A small spring-loaded pusher must shoot a rice plant off its claw once per turn, up to 261 times a minute. Please design the cam that cocks and releases it. The cam stands still on a 15.95 mm journal, 10 mm long, with a flat 7.1 mm from the axis; angles count from that flat. The journal has a shoulder at one end, and the pusher's slide passes 0.3 mm beyond the other. The pusher's finger is a 5 mm pin that circles the cam towards rising angles.

Fired, the finger's near side stands 12 mm from the axis, and a rubber buffer stops it there; the cam must not touch it then. Cocked, it must be 15 mm further out. Release is at 201 degrees, at once. It must be fully cocked again within 230 degrees after that. The spring pushes with 9 to 23 N. There is grease, and some grit. Both left- and right-handed drives need it: 1,200 a year.

The contact slides for millions of turns, so the cam is laser cut from 10 mm wear plate, which is already 450 HB and needs no hardening afterwards. Only the bore is milled, to 16 mm with a flat at 7.2 mm, because the flat sets the timing. Rolled plate can be half a millimetre too thick, which would jam the slide 0.3 mm away, so the cut cams pass a surface grinder set to 10 mm, which takes down the thick ones. The laser also leaves ripples across the finger's path. That path, the rise and the top, is therefore cut 0.2 mm proud and ground smooth, down to size, once the bore is milled to hold the cam by. The base and the step, which the finger doesn't rub, stay as cut.

The base radius is 10 mm, 2 mm inside the fired finger, so the buffer takes the shot. The top radius is 12 + 15 = 27 mm. Between them the rise is half of a circle, 18.5 mm in radius and 8.5 mm off the axis. It starts at 245 degrees and takes half a turn, so cocking ends 224 degrees after the shot. The top then holds the pusher until 201 degrees.

There the profile drops in a step that is undercut by 12 degrees, so the finger falls free. The wall round the bore is thinnest at the base, 2 mm. Being flat, the cam is turned over for the other hand.

The model, in CadQuery:

```python
"""Cam."""

from math import cos, radians, sin, sqrt
import cadquery as cq


def polar(radius, angle, centre=(0, 0)):
    return centre[0] + radius * cos(radians(angle)), centre[1] + radius * sin(radians(angle))


CAM_BASE, CAM_T, PUSHER_LIFT, CAM_RISE, CAM_STEP, CAM_UNDERCUT = 10, 10, 15, 245, 201, 12  # angles from the flat; the rise takes half a turn
CAM_RELIEF = 2  # the finger is still so far off the base circle when it meets its buffer, which a shot squeezes by 1.3
CAM_TOP = CAM_BASE + CAM_RELIEF + PUSHER_LIFT
CAM_BORE = 16
CAM_FLAT = 7.2

rise = CAM_TOP - CAM_BASE
foot, start, crest, edge = polar(CAM_BASE, CAM_STEP - CAM_UNDERCUT), polar(CAM_BASE, CAM_RISE), polar(CAM_TOP, CAM_RISE + 180), polar(CAM_TOP, CAM_STEP)
half_flat = sqrt((CAM_BORE / 2) ** 2 - CAM_FLAT ** 2)

cam = (
    cq.Workplane("XY")
    .moveTo(*foot)
    .threePointArc(polar(CAM_BASE, CAM_STEP), start)
    .threePointArc(polar(CAM_BASE + rise / 2, CAM_RISE + 90, polar(rise / 2, CAM_RISE + 180)), crest)  # the finger slides on this arc and the next: cut 0.2 proud, then ground to size
    .threePointArc(polar(CAM_TOP, CAM_STEP - 60), edge)
    .close()
    .moveTo(CAM_FLAT, half_flat)
    .threePointArc((-CAM_BORE / 2, 0), (CAM_FLAT, -half_flat))
    .close()
    .extrude(CAM_T / 2, both=True)  # thicker plate is ground down to this
)

result = cam
```
